- Cross frame in a UAV's body, at x = 1166 mm from the nose, behind the fuel tank. Heights are from the body's joint line.
- The body there is about 122 mm in half width, 153 high and 92 deep outside, with a 1.6 mm skin.
- Two upright side plates, 4 mm thick, meet it at 82 mm from the centre, with 24 mm tabs at heights -25 and 55.
- A 6 mm tank floor (top at -64) and a 4 mm shelf (top at -26) each have 24 mm tabs at 42 mm from the centre.
- A 4 mm stringer, 9 mm deep, runs along each wall at height 0.
- A 5 mm hose passes on each side; control leads pass near the centre at height 100. A hatch above needs free access.
- The floor brings about 95 N at 4.4 g, from the fuel. The main landing gear is bolted to it too, 87 mm ahead of this frame and 239 mm behind the next one. Touch-down brings 1800 N there, of which up to 1320 N reaches this frame through side plates and floor. Petrol vapour. 60 a year.

A flat plate full of slots suits laser-cut birch plywood, 4 mm thick and varnished against fuel. Every slot has 0.2 mm of play, so floor, shelf and side plates locate themselves while the epoxy sets.

The outline follows the inside of the skin with room for a bond line. It stops at height 122, so that it stays below the hatch's opening. A window 136 mm wide, from -14 to 110, passes the leads and saves weight. It leaves 12 mm of wood above it, and about 12 mm to the slots of the side plates and of the shelf.

The hoses have 10 mm holes at 98 mm from the centre, outside the side plates. The floor's 95 N is shared by two tabs, 24 mm wide, which is a light load for plywood. The landing's 1320 N is the hard case. The side plates' four tabs, each 24 x 4 mm in section, can take it without the floor's: that is 3.4 N/mm² in shear, where birch plywood bears about 9. The glue on the flanks of those tabs alone would carry 1.7 N/mm², close to the 2 or so at which veneers can shear across the grain. So the plates' ends must be glued to the frame's face as well, over another 88 x 4 mm each, which brings it down to 0.9 N/mm².

The part in FreeCAD (millimetres):

```python
"""Rear frame, drawn flat: X to the right, Y up from the body's joint line, Z aft from the frame's front face."""

import math
import FreeCAD as App
import Part
from FreeCAD import Vector

GLUE = 0.15
SIDES = (-1, 1)
POD_WALL = 1.6
POD_DRAFT = 3
POD_ROWS = [  # x, half width, height, depth, fullness above, fullness below
    (0, 0, 0, 0, 0.1, 0.1),
    (25, 43, 48, 37, 0.1, 0.2),
    (100, 88, 113, 74, 0.1, 0.4),
    (220, 121, 173, 98, 0.15, 0.6),
    (380, 138, 195, 111, 0.25, 0.8),
    (600, 140, 180, 118, 0.45, 0.9),
    (800, 137, 164, 119, 0.65, 0.9),
    (1000, 131, 156, 111, 0.8, 0.9),
    (1200, 120, 152, 87, 0.85, 0.9),
    (1410, 102, 150, 46, 0.85, 0.9),
]
PLY = 4
THICK_PLY = 6
SLOT_PLAY = 0.2
REAR_FRAME_X = 1166
FRAME_RIM, BOX_TOP = 22, 122
TANK_FLOOR_Z = -64
SHELF_Z = -26
BOX_HALF = 80
HOSE_WAYS, HOSE_WAY_D = {REAR_FRAME_X: (98, 30)}, 10  # feed on the right, vent on the left
STRINGER_WIDE = 9
TAB, TAB_Y = 24, 52
SIDE_TAB_Z = (-25, 55)


def sin(degrees):
    return math.sin(math.radians(degrees))


def spline_at(xs, ys, x):
    """The natural cubic spline through xs and ys, at x."""
    n = len(xs) - 1
    h = [b - a for a, b in zip(xs, xs[1:])]
    up, rest, bend = [0] * n, [0] * n, [0] * (n + 1)
    for i in range(1, n):
        pivot = 2 * (h[i - 1] + h[i]) - h[i - 1] * up[i - 1]
        up[i] = h[i] / pivot
        rest[i] = (6 * ((ys[i + 1] - ys[i]) / h[i] - (ys[i] - ys[i - 1]) / h[i - 1]) - h[i - 1] * rest[i - 1]) / pivot
    for i in range(n - 1, 0, -1):
        bend[i] = rest[i] - up[i] * bend[i + 1]
    i = min(max(sum(v <= x for v in xs) - 1, 0), n - 1)
    a, b = (xs[i + 1] - x) / h[i], (x - xs[i]) / h[i]
    return a * ys[i] + b * ys[i + 1] + ((a**3 - a) * bend[i] + (b**3 - b) * bend[i + 1]) * h[i] ** 2 / 6


def row_at(rows, x, inset=0, sizes=3, warp=float):
    """A table's row at x; its first sizes are taken inset further in, square to the surface."""
    xs = [warp(r[0]) for r in rows]
    columns = [[r[k] for r in rows] for k in range(1, len(rows[0]))]
    row = [spline_at(xs, c, warp(x)) for c in columns]
    slopes = [(spline_at(xs, c, warp(x + 0.01)) - v) / 0.01 for c, v in zip(columns[:sizes], row)]
    return [v - inset * math.hypot(1, s) for v, s in zip(row, slopes)] + row[sizes:]


def on_curve(poles, t):
    n = len(poles) - 1
    return [sum(math.comb(n, k) * t**k * (1 - t) ** (n - k) * p[i] for k, p in enumerate(poles)) for i in range(len(poles[0]))]


def crossing(poles, axis, value, first=0.0, last=1.0):
    """The point of a Bezier curve at which one coordinate has that value."""
    rising = on_curve(poles, last)[axis] > on_curve(poles, first)[axis]
    for _ in range(36):
        t = (first + last) / 2
        first, last = (t, last) if (on_curve(poles, t)[axis] < value) == rising else (first, t)
    return on_curve(poles, t)


def arch(half, high, fullness, shoulder, rise=0.9):
    """Poles (y, z) of half a cross-section. Fullness 0.1 is an ellipse, 1 nearly a box."""
    side = [(half, 0), (shoulder, rise * high), (fullness * shoulder, (1.6 - rise / 2) * high)]
    return [(-y, z) for y, z in side] + side[::-1]


def pod_arch(x, up, inset=0):
    half, high, deep, above, below = row_at(POD_ROWS, x, inset, warp=math.sqrt)
    rise = high if up > 0 else deep
    return arch(half, up * rise, above if up > 0 else below, half - 0.9 * rise * sin(POD_DRAFT))


def pod_half_width(x, z, inset):
    return crossing(pod_arch(x, 1 if z > 0 else -1, inset), 1, z, 0.5, 1)[0]


def pod_outline(x, thick, inset=0):
    """The largest cross-section that a plate from x to x + thick can have."""
    edges = []
    for up in SIDES:
        pair = zip(*(pod_arch(v, up, POD_WALL + GLUE + inset) for v in (x, x + thick)))
        curve = Part.BezierCurve()
        curve.setPoles([Vector(min(a[0], b[0], key=abs), min(a[1], b[1], key=abs), 0) for a, b in pair])
        edges.append(curve.toShape())
    return Part.Face(Part.Wire(edges))


def hose_ways(x):
    y, z = HOSE_WAYS[x]
    return [(side * y, z, HOSE_WAY_D) for side in SIDES]


def block(y, z, wide, high):
    """A box through the plate, centred on (y, z)."""
    return Part.makeBox(wide, high, thick, Vector(y - wide / 2, z - high / 2, 0))


x = REAR_FRAME_X
thick = PLY
top = BOX_TOP
window = (-14, BOX_TOP - 12, 68)
trays = [(TANK_FLOOR_Z, THICK_PLY, TAB_Y - 10), (SHELF_Z, PLY, TAB_Y - 10)]
holes = hose_ways(REAR_FRAME_X)

plate = pod_outline(x, thick).extrude(Vector(0, 0, thick))
cuts = [block(0, top + 100, 400, 200)]

low, high, half = window
opening = block(0, (low + high) / 2, 2 * half, high - low)
opening = opening.makeFillet(10, [e for e in opening.Edges if e.BoundBox.ZLength > thick / 2])
cuts.append(opening.common(pod_outline(x, thick, FRAME_RIM).extrude(Vector(0, 0, thick))))

stringer_y = min(pod_half_width(v, PLY / 2, POD_WALL + GLUE) for v in (x, x + thick))
for side in SIDES:
    cuts.append(block(side * stringer_y, 0, 2 * (STRINGER_WIDE + SLOT_PLAY), PLY + SLOT_PLAY))
    for level, ply, y in trays:
        cuts.append(block(side * y, level - ply / 2, TAB + SLOT_PLAY, ply + SLOT_PLAY))
    for z in SIDE_TAB_Z:
        cuts.append(block(side * (BOX_HALF + PLY / 2), z, PLY + SLOT_PLAY, TAB + SLOT_PLAY))
for y, z, d in holes:
    cuts.append(Part.makeCylinder(d / 2, thick, Vector(y, z, 0)))

result = plate.cut(cuts)
Part.show(result)
```
